Air that a fan has compressed must not leak forward between the fan's frame and its housing. This seal closes that path on the suction side. Datum: middle of the housing's section, in mm.
- It lies on a flat plate, 3.5 ahead of the fan's front flange, which is 92 square and centred 6 above the middle. The throat is 88.8 across at the flange and narrows to 88 inside.
- The housing's walls are 102.8 apart across and 111.8 in height.
- Four rubber isolators, 8 across, stand between plate and flange on an 82.5 square about the fan's axis. The seal must not stiffen them.
- Two sheet tabs run along the walls: inner face at x ±49.8, 11.6 high, centred at z -18.5 on the right and 18.5 on the left.
- The fan trembles on its isolators, and that must not reach the plate through the seal.
- Pressure difference: a few hundred pascals. Air up to 40 °C.
- 100,000 a year.

Soft foam follows a trembling fan and passes little of its motion on, which a rubber gasket would not. It must be flame-retardant polyurethane, since plain foam burns fast in a fan's draught. An adhesive back holds it to the plate, so it needs no fastener, and a steel-rule die cuts the outline and all holes in one stroke.

The sheet is 5 mm thick for the 3.5 mm gap. The fan squeezes it by 30%, which keeps it in contact while the fan moves.

The outline is 103.6 x 112.6 mm, 0.4 mm larger than the housing on each side, so its rim wipes the walls. The notches for the tabs are undersized by the same 0.4 mm at each edge.

Holes of 10 mm leave 1 mm round each isolator. The 88 mm opening matches the throat's narrowest part, so the foam takes no area from the air stream. The narrowest web is about 4 mm, wide enough to cut and handle without tearing.

The model, in CadQuery:

```python
"""Air seal. Foam on the inlet plate, drawn free: the fan squeezes it by 30%, and its rim wipes the walls and the tabs.

The origin is the middle of the housing's section, at the module's front face; y runs to the rear, and the glued face lies at y = 12.6.
"""

import cadquery as cq

WIDTH, HEIGHT, DEPTH = 104, 113, 97
X, Z = WIDTH / 2, HEIGHT / 2
T = 0.8
PLAY = 0.2
HEAD_H = 0.8
SHELL_T = 0.6
TAB_Z = -18.5
TAB_W = 12
TAB_X = X - HEAD_H - SHELL_T
STAGE = 38
FAN_PITCH = 82.5
FAN_Z = 6
THROAT = 88
GAP = 3.5
FOAM_T = 5
FOAM_HOLE = 10
WIPE = 0.4
GUARD_Y = DEPTH - SHELL_T - T
FAN_Y = GUARD_Y - GAP - STAGE
INLET_Y = FAN_Y - STAGE - GAP
CORNERS = [(i * FAN_PITCH / 2, j * FAN_PITCH / 2) for i in (-1, 1) for j in (-1, 1)]
MOUNTS = [(x, z + FAN_Z) for x, z in CORNERS]


def inlet_cuts(mount_d, notch, depth):
    """What is cut out of the seal: throat, isolator holes and notches for the two sheet tabs."""
    plane = cq.Workplane("XZ", origin=(0, INLET_Y, 0))
    throat = plane.center(0, FAN_Z).circle(THROAT / 2).extrude(-depth)
    mounts = plane.pushPoints(MOUNTS).circle(mount_d / 2).extrude(-depth)
    notches = (
        plane.pushPoints([(X, TAB_Z), (-X, -TAB_Z)])
        .rect(2 * notch[0], notch[1])
        .extrude(-depth)
        .edges("|Y")
        .fillet(0.8)
    )
    return throat.union(mounts).union(notches)


seal = (
    cq.Workplane("XZ", origin=(0, INLET_Y, 0))
    .rect(2 * (X - SHELL_T + WIPE), 2 * (Z - SHELL_T + WIPE))
    .extrude(-FOAM_T)
    .edges("|Y")
    .fillet(1)
    .cut(inlet_cuts(FOAM_HOLE, (X - TAB_X + T - WIPE, TAB_W - 2 * (PLAY + WIPE)), FOAM_T))
)

result = seal
```
